In the misting cabinet of a disinfecting robot, a 2 mm steel tray carries a tank of 7 litres above a 4 mm steel lid. Four upright M6 rods run through both, in 6.6 mm holes. A nut on each rod bears the lid from below, and sets how far the lid squeezes the foam gasket on the tub beneath it. At each rod something has to hold the tray up: from the lid's top face to the tray's underside is 61 mm. Above the tray, a 12 mm hexagon post is screwed down onto it by hand with a spanner, which at 7 N m presses with about 6 kN at each rod. The air in there is damp with disinfectant. The cabinet is taken apart from time to time, so the pieces should lift off once the posts are undone. 800 a year.

A plain tube over each rod is enough. It is sawn from drawn aluminium 6063-T6 tube to 61 mm, tumbled to take off the burrs, and anodised against the damp.

I take 10 mm tube with a 1.5 mm wall. Its 7 mm bore drops over the M6 rod with 0.5 mm to spare all round, so it lifts off by hand. The outside covers the 6.6 mm holes with a ring 1.5 mm wide.

The section is π/4 × (10² − 7²) = 40 mm². The post's 6 kN gives 150 MPa, and a quarter of the full tank adds less than 1 MPa. 6063-T6 yields at 170 MPa or a little more, so the tube holds, but with little to spare. The posts are therefore tightened to 5 N m, which presses with about 4.2 kN and gives 104 MPa. At six times its diameter in length the tube is far from buckling.

All four must be equally long, or the tray is bent when the posts are tightened; they are therefore cut against one stop. Thread or flanges would add nothing, as rod and post already hold everything together.

CAD program (CadQuery, mm):

```python
"""Tray spacer."""

import cadquery as cq

TUB_TOP = 468
GASKET_T = 6
TUB_LID_T = 4
TUB_LID_Z = TUB_TOP + GASKET_T - 2  # the foam is squeezed by a third, as set by the nuts under the lid
TUB_LID_TOP = TUB_LID_Z + TUB_LID_T
TRAY_Z = 537
SPACER_D = 10
SPACER_WALL = 1.5

outside = SPACER_D
bore = SPACER_D - 2 * SPACER_WALL
length = TRAY_Z - TUB_LID_TOP

result = cq.Workplane("XY").circle(outside / 2).circle(bore / 2).extrude(length)
```
